This is the moving member of a hand-cranked column under a camera crane. Heights are from its lower end. It slides 240 mm in a guide of 88.1 mm bore, whose top is at 462 with the column down and at 222 with it up. A plug with an 80 mm spigot, 11 mm long, enters from below; it has three M4 threads at height 6, at 0° and ±110° from the back. The crane's 80 mm spigot, 60 mm long, enters from above and its shoulder stands at 529. A clamp ring of 88 mm bore, 16 mm tall, surrounds the top. A fixed key at the front, 16 mm wide and 28 mm tall, reaches through the wall. Its lower edge is at 252 with the column down and at 12 with it up, where it must end the lift. The tube carries 1,300 N and up to 440 N m of bending, outdoors. We need 150 a year.

The guide wants a straight, round outside and the two spigots want accurate bores, so I start from drawn 6061-T6 tube. It is ground to 88 mm outside and bored to 80 mm at the ends only, 62 mm deep above and 13 mm below. Between them the bore stays as drawn, 79.4 mm.

The key's slot is 16.2 mm wide and runs from 12 to 282. Its lower end meets the key at the top of the lift, while 2 mm stay free at the bottom. The slot is the weak section: 440,000 / 18,700 = 24 N/mm², low for this alloy.

The slot is also a finger trap if it is left bare. With the column up, its top 60 mm stand open above the guide, and a finger put in there is sheared when the tube goes down. The key needs the slot's whole length, so I cover it with a sewn bellows of coated fabric round the tube, 90 mm inside and 126 mm outside, that closes to 51 mm and opens to 291 mm. Its cuff and end ring take 12 mm of that. The rest is ten folds, each 28 mm long when open and 3.9 mm when closed. A light strap holds the 10 mm cuff on the tube, just under the clamp ring, where it crosses the slit that the ring closes. I ask the guide's designer to fix the end ring, 2 mm thick, on the guide's top face. The column mustn't be used without the bellows.

The clamp ring can only grip the crane's spigot if the wall gives. A 4 mm slit, 45 mm deep, opens the top at the back, away from the key slot. Three countersunk holes take the plug's screws.

The model, in FreeCAD:

```python
"""Lift tube. Heights in this program are 110 mm more than the brief's: the tube's lower end is at LIFT_LOW. The front is toward -Y."""

import FreeCAD as App
import Part
from FreeCAD import Vector

CLEAR = {3: 3.4, 4: 4.5, 5: 5.5, 6: 6.6, 8: 9, 9.525: 10, 12: 13.5, 16: 17.5}
RUNNING = 0.2
EURO_D = 80  # Euro mount spigot
COLLAR_SLIT = 4
LIFT_D = 88
LIFT_LOW = 110
LIFT_TOP = 639
LIFT_DOWN = 30
LIFT_UP = 210
GUIDE_SPIGOT = 11
LIFT_BORE = 79.4
SOCKET_SLIT = 45
CRANK_Z = 340
GEARBOX_SCREW = 12
KEY_W = 16
BASE_SPIGOT = 60
Y = Vector(0, 1, 0)
Z = Vector(0, 0, 1)


def rod(start, end, d):
    """An upright cylinder between two heights."""
    return Part.makeCylinder(d / 2, end - start, Vector(0, 0, start))


def slot(z, length, width):
    """An upright slot with round ends, in the XZ plane, centred at height z."""
    r = width / 2
    low, high = z - length / 2, z + length / 2
    a, b = Vector(-r, 0, low + r), Vector(r, 0, low + r)
    c, d = Vector(r, 0, high - r), Vector(-r, 0, high - r)
    edges = [
        Part.Arc(a, Vector(0, 0, low), b).toShape(),
        Part.LineSegment(b, c).toShape(),
        Part.Arc(c, Vector(0, 0, high), d).toShape(),
        Part.LineSegment(d, a).toShape(),
    ]
    return Part.Face(Part.Wire(edges))


def clearance(r, z, angles, m, depth):
    """Countersunk screw holes, from radius r toward the axis."""
    hole_r = CLEAR[m] / 2
    lead = 1.12 * m - hole_r
    head = Part.makeCone(hole_r + lead, hole_r, lead, Vector(0, r, z), -Y)
    shank = Part.makeCylinder(hole_r, depth - lead, Vector(0, r - lead, z), -Y)
    tool = head.fuse(shank)
    return [tool.rotated(Vector(0, 0, 0), Z, a) for a in angles]


LIFT_SOCKETS = [(LIFT_LOW, LIFT_LOW + GUIDE_SPIGOT + 2), (LIFT_TOP - BASE_SPIGOT - 2, LIFT_TOP)]


def key_outline(play=0, below=0, above=0):
    """The fixed key, seen from the front; with play and travel, a slot for it."""
    return slot(CRANK_Z + (GEARBOX_SCREW + above - below) / 2, GEARBOX_SCREW + KEY_W + below + above, KEY_W + play)


def make_lift_tube():
    """Its upper end is the Euro mount's socket. The fixed key runs in its slot, and ends the lift at the top. A bellows, a piece of its own, keeps fingers out of the slot."""
    tube = rod(LIFT_LOW, LIFT_TOP, LIFT_D).cut(rod(LIFT_LOW, LIFT_TOP, LIFT_BORE))
    for start, end in LIFT_SOCKETS:
        tube = tube.cut(rod(start, end, EURO_D))
    tube = tube.cut(key_outline(RUNNING, LIFT_UP, LIFT_DOWN + 2).extrude(Vector(0, -LIFT_D, 0)))
    tube = tube.cut(slot(LIFT_TOP, 2 * SOCKET_SLIT, COLLAR_SLIT).extrude(Vector(0, LIFT_D, 0)))
    for screw in clearance(LIFT_D / 2, LIFT_LOW + 6, (0, 110, -110), 4, 6):
        tube = tube.cut(screw)
    return tube.removeSplitter()


result = make_lift_tube()
Part.show(result)
```
